- A latch, turned by hand through 180°, that keeps two batteries seated side by side in a spraying drone. There is one at each end of the joint between them, 8,000 a year in all.
- Datum: pivot axis, z = 0 on the batteries' ledges; the batteries lie toward −x.
- Batteries: their edge is at x = −26 and the joint between them at y = 0. Their crowns rise 34 mm outside a radius of 57 mm from the pivot. When open, the latch must clear the edge.
- Pivot: a 6 mm shoulder screw whose head sits at z = 8, with a rubber washer 3 mm thick beneath it.
- Lock: a bought index plunger with M10 thread and 5 mm pin. The pin reaches 15.5 mm below the plunger's seat and draws back 6 mm. Fixed posts have 5.3 mm holes at (0, ±20), tops at z = 0.
- Load: 200 N upward from the batteries in a 3 g landing.
- Wet, dusty, gloved hands.

The latch must cover both batteries when shut and neither when open, so its 50 mm disc sits off the pivot, centred at x = −27. It laps the batteries by up to 26 mm and stays within a radius of 52 mm, clear of the crowns. Turned half round, nothing reaches further than 10 mm toward them.

It is moulded in PA6-GF30 as a 4 mm plate. The load acts in the middle of the lap, 38 mm from the pivot. That gives 200 N × 38 mm = 7.6 N m, about 50 MPa over the 60 mm wide web. Two crossed ribs, 14 mm high, stiffen the disc and are the grip.

The hub is 5.7 mm high. That leaves 2.3 mm for the 3 mm washer, which is squeezed and stops rattle.

The plunger's boss is 10 mm high, so the pin drops 5.5 mm into its hole and comes 0.5 mm clear when pulled. The boss lies at (0, 20), and half a turn brings it over the second hole. The latch therefore locks open as well as shut. The M10 thread is tapped after moulding.

CAD program (CadQuery, mm):

```python
"""Turn button. Lies over both packs. Its index plunger drops into a fixed post when it is shut, and when it is open."""

import cadquery as cq


def tub(width, height, radius, start, end, inset, centre=(0, 0)):
    """A rounded rectangle that is drawn in by inset on every side between two heights."""
    lower = cq.Sketch().rect(width, height).vertices().fillet(radius)
    upper = cq.Sketch().rect(width - 2 * inset, height - 2 * inset).vertices().fillet(radius - inset)
    return (
        cq.Workplane("XY", origin=(centre[0], centre[1], start))
        .placeSketch(lower, upper.moved(cq.Location(cq.Vector(0, 0, end - start))))
        .loft(ruled=True)
    )


def post(at, d, length, draft):
    """A round post that narrows toward its end by the draft."""
    return cq.Workplane("XY", origin=at).circle(d / 2).extrude(length, taper=draft)


BUTTON_D, BUTTON_THROW, BUTTON_HUB = 50, 27, 5.7
CATCH_SEAT = 10
BUTTON_CATCH = 20

button = (
    post((-BUTTON_THROW, 0, 0), BUTTON_D, 4, 3)
    .union(tub(34, 2 * BUTTON_CATCH + 20, 10, 0, 4, 0.2, (-7, 0)))
    .union(post((0, 0, 0), 15, BUTTON_HUB, 1))
    .union(tub(38, 3.6, 1.7, 4, 18, 0.5, (-BUTTON_THROW, 0)))
    .union(tub(3.6, 38, 1.7, 4, 18, 0.5, (-BUTTON_THROW, 0)))
    .union(post((0, BUTTON_CATCH, 0), 17.4, CATCH_SEAT, 1))
    .cut(cq.Workplane("XY").circle(6.25 / 2).extrude(BUTTON_HUB))
    .cut(cq.Workplane("XY").center(0, BUTTON_CATCH).circle(10 / 2).extrude(CATCH_SEAT))
)

result = button
```
